Each end of the curved 32 mm steel tube that carries a surgical lamp head needs a pivot pin square to it, 1,200 a year, through which a 4.5 mm cable passes from the tube. From the pin's shoulder, the tube's centre line lies 20 mm behind; ahead are two 30 mm bushes between 0.3 and 70 mm, a 25 mm diameter track for a 12 mm brake nose at 30 mm, a 1.5 mm washer with a 5.4 mm tab that must not turn on the pin, a DIN 471 circlip for a 30 mm shaft, and from 78 to 86 mm a fixed ring whose 50 degree inward tooth must stop the turn at 130 degrees each way against 40 N m. A plug for a 43 mm bore in a 50 mm barrel closes the rear, and the bending at the shoulder reaches 133 N m.

Pin and tube are welded together, so I choose S355 over a harder alloy steel and turn the whole piece from bar.

Behind the shoulder is a 50 mm barrel, 42 mm long, which covers the tube's width. It is bored 43 mm for the plug and has a 16 mm side hole for the cable. The pin itself is bored 18 mm.

The brake's track leaves the pin a wall of only 3.5 mm. Between the bushes the bending there has fallen to about 97 N m, which on 1,120 mm³ gives 87 MPa. A keyway 6 mm wide takes the washer's tab, so the turning housing can't work the circlip loose.

At the tip everything is milled away except a 50 degree tooth, 9 mm long. Against the ring's equal tooth that leaves 180 - 50 = 130 degrees each way. At 12 mm radius 40 N m is 3.3 kN, about 75 MPa on the 8 by 5.5 mm contact.

The model, in CadQuery:

```python
"""Bow journal."""

from math import radians, tan
import cadquery as cq

CORD_HOLE = 16
SOCKET_D = 50
SHIM_T = 1.5
JOURNAL_D = 30
JOURNAL_TAIL = 9
BUSH_FLANGE = 2
BOW_SPAN = 68
RETAINER_BORE = 43
KEYWAY_W = 6
GROOVE = (28.6, 1.6)  # circlip DIN 471
TRACK_D = 25
TRACK_W = 12.6
KNOB_L = 42
KNOB_BOW = 20
BOW_BORE = 18
BOW_BRAKE_Z = 30
TOOTH_ANGLE = 50
TOOTH_H = 9


def stem(span, end, *tracks):
    """A journal's outline from its shoulder on, with its tracks (middle, width) and the circlip's groove."""
    r, floor, z = JOURNAL_D / 2 - 0.025, GROOVE[0] / 2, span + BUSH_FLANGE + 2 * SHIM_T
    waists = [corner for at, w in tracks for corner in ((r, at - w / 2), (TRACK_D / 2, at - w / 2), (TRACK_D / 2, at + w / 2), (r, at + w / 2))]
    return [(r, 0), *waists, (r, z - GROOVE[1]), (floor, z - GROOVE[1]), (floor, z), (r, z), (r, end - 0.5), (r - 0.5, end)]


def keyway(span):
    """For the washer's tab, so that the housing can't turn the circlip out of its groove."""
    return (
        cq.Workplane("XY", origin=(0, JOURNAL_D / 2 + 0.5, span + BUSH_FLANGE - 0.5))
        .circle(KEYWAY_W / 2)
        .extrude(JOURNAL_TAIL)
    )


def tooth(z):
    """A wedge from the axis toward -y."""
    half = JOURNAL_D * tan(radians(TOOTH_ANGLE / 2))
    return (
        cq.Workplane("XY", origin=(0, 0, z))
        .polyline([(0, 0), (-half, -JOURNAL_D), (half, -JOURNAL_D)])
        .close()
        .extrude(TOOTH_H)
    )


BOW_TRACKS = [(BOW_BRAKE_Z, TRACK_W)]

r, room, bore, end = SOCKET_D / 2, RETAINER_BORE / 2, BOW_BORE / 2, BOW_SPAN + JOURNAL_TAIL
outline = [
    (room, 0.5 - KNOB_L), (room + 0.5, -KNOB_L), (r - 0.5, -KNOB_L), (r, 0.5 - KNOB_L), (r, -0.5), (r - 0.5, 0),
    *stem(BOW_SPAN, end + TOOTH_H, *BOW_TRACKS), (bore, end + TOOTH_H), (bore, -8), (room, -8),
]
around_tooth = cq.Workplane("XY", origin=(0, 0, end)).circle(r).extrude(TOOTH_H).cut(tooth(end))
cord_hole = cq.Workplane("YZ", origin=(0, 0, -KNOB_BOW)).circle(CORD_HOLE / 2).extrude(SOCKET_D)

result = (
    cq.Workplane("XZ")
    .polyline(outline)
    .close()
    .revolve(360, (0, 0, 0), (0, 1, 0))
    .cut(around_tooth)
    .cut(keyway(BOW_SPAN))
    .cut(cord_hole)
)
```
